Pivots on the lower hitch of a field robot each join a ball end to a pair of steel lugs. The same pin is used for the links, their side stays and the tool.

- Pass through two lugs, each 8 mm thick, with 36 mm between them and holes of 22.3 mm.
- Carry a ball 35 mm wide with a bore of 22.4 mm; the hitch standard sets a 22 mm pin.
- Stay still in the lugs while the ball turns on its seat, without squeezing the lugs onto the ball.
- Withstand 4 kN across the pin, bumps included.
- Be removable with ordinary spanners after a season in mud.
- 12 a year.

Strength is not the problem. With the load spread over the ball, bending is 4000 × (44/4 − 35/8) = 26.5 N m, or 25 N/mm² in a 22 mm pin. What matters is that the pin neither turns nor pinches the ball.

I turn it from C45 hexagon bar, 30 mm across flats. The bar's own flats remain as a 10 mm thick head for a spanner. The shank is 21.96 mm in diameter and 51.8 mm long, while the lugs measure 52 mm over their outsides. A lock nut on the M12 end therefore draws the lugs in by 0.2 mm and then seats on the shank's shoulder. The ball keeps most of its 1 mm side play however hard the nut is tightened.

That draw alone doesn't surely keep the pin from turning, though. The tolerances of plate and welding can use up the 0.2 mm, and the tool's lugs, 50 mm wide and 178 mm long, press back with only 3 × 210,000 × 2133 × 0.1/178³ = 24 N each. I therefore ask the lugs' designer for a stop on the lug under each head: an 8 mm square bar, 20 mm long, across the lug on the side of its foot, with its near face 15.5 mm from the hole's centre, welded along the far side and both ends. A flat of the head then lies against it, at work and while the nut is turned.

The thread is 21 mm long, for a 3 mm washer and the nut. Zinc plating protects the pin.

The part in CadQuery (millimetres):

```python
"""Link pin."""

import math
import cadquery as cq

PLATE = 8
PIN_FLATS = 30
HITCH_BALL_WIDTH = 35
HITCH_PIN_D = 22
LINK_GAP = HITCH_BALL_WIDTH + 1


def pivot_bolt(d, grip, corners, thread, stud, flats, chamfer=0.5):
    """Turned from hexagon bar. The nut draws the lugs in by 0.2 and then seats on the shank."""
    shank = grip - 0.2
    end = grip + stud
    head_r, shank_r, thread_r = corners / 2, (d - 0.04) / 2, thread / 2

    # A half section of (radius, z) turned about z, each standing edge chamfered.
    turned = (
        cq.Workplane("XZ")
        .polyline([
            (0, -10),
            (head_r - chamfer, -10),
            (head_r, -10 + chamfer),
            (head_r, -chamfer),
            (head_r - chamfer, 0),
            (shank_r, 0),
            (shank_r, shank - chamfer),
            (shank_r - chamfer, shank),
            (thread_r, shank),
            (thread_r, end - chamfer),
            (thread_r - chamfer, end),
            (0, end),
        ])
        .close()
        .revolve(360, (0, 0), (0, 1))
    )

    # The head keeps the flats of its bar.
    hexagon = (
        cq.Workplane("XY")
        .workplane(offset=-10)
        .polygon(6, flats / math.cos(math.pi / 6))
        .extrude(end + 10)
    )
    return turned.intersect(hexagon)


result = pivot_bolt(HITCH_PIN_D, LINK_GAP + 2 * PLATE, 34.5, 12, 21, PIN_FLATS)
```
